- Fixed half of a continuous door hinge on a painted control enclosure; 3,000 a year.
- Datum: the pin's axis, at mid-length. The pin is 5 mm in diameter.
- The body's front flange lies 5.2 mm behind the axis. It is flat from 6 to 16.2 mm inboard, and the leaf is welded there.
- The moving leaf has four knuckles, each 36.9 mm long, centred 37.5 and 112.5 mm either side of the middle. The hinge may be up to 340 mm long.
- The shut door's gasket pulls 250 N away from the body, spread along the hinge. The hinge is also the door's end stop.
- It is powder coated with the body, and must still turn freely afterwards.

A long, even pull suits a strip with its knuckles curled from the same sheet. I use 2.5 mm S235, which welds well, notched on the laser and then curled. With the flange 5.2 mm behind the axis, that thickness leaves a 5.4 mm bore, 0.4 mm over the pin.

Four notches, 38.1 mm wide, leave five knuckles that take the outer places, over 337.5 mm in all. The gaps to the moving knuckles are 0.6 mm, so a 75 micrometre coat on each face still leaves 0.45 mm. The bores are phosphated and masked from powder.

Each knuckle carries 50 N. At the notch's root, 6.2 mm from the axis, that is 310 N mm on a section 36.9 x 2.5 mm, or 8 MPa. The thickness is there for the door that is thrown open against its stop. The leaf is 16 mm wide and uses almost all of the flat.

The part in OpenSCAD (millimetres):

```openscad
// Body leaf.

$fn = 96;

LEAF_T = 2.5;
BODY_LEAF_W = 16;
KNUCKLES = 9;
KNUCKLE_L = 37.5;
KNUCKLE_PLAY = 0.6;
KNUCKLE_BORE = 5.4;
CURL = 285;
KNUCKLE_R = KNUCKLE_BORE / 2 + LEAF_T;
NOTCH = KNUCKLE_R + 1;
HINGE_L = KNUCKLES * KNUCKLE_L;
width = BODY_LEAF_W;
notches = floor(KNUCKLES / 2);

function arc(r, from, to, n) =
    [for (i = [0:n]) let (a = from + (to - from) * i / n) r * [cos(a), sin(a)]];

// Flat leaf running into the curl of the knuckle, pin axis at the origin
module profile() {
    n = ceil(CURL * $fn / 360);
    polygon(concat(
        arc(KNUCKLE_R, -90, CURL - 90, n),
        arc(KNUCKLE_BORE / 2, CURL - 90, -90, n),
        [[-width, -KNUCKLE_BORE / 2], [-width, -KNUCKLE_R]]
    ));
}

module strip() {
    difference() {
        rotate([90, 0, 90])
            linear_extrude(HINGE_L, center = true)
                profile();
        for (i = [0:notches - 1])
            translate([(i - (notches - 1) / 2) * 2 * KNUCKLE_L, 0, 0])
                cube([KNUCKLE_L + KNUCKLE_PLAY, 2 * NOTCH, 2 * NOTCH], center = true);
    }
}

strip();
```
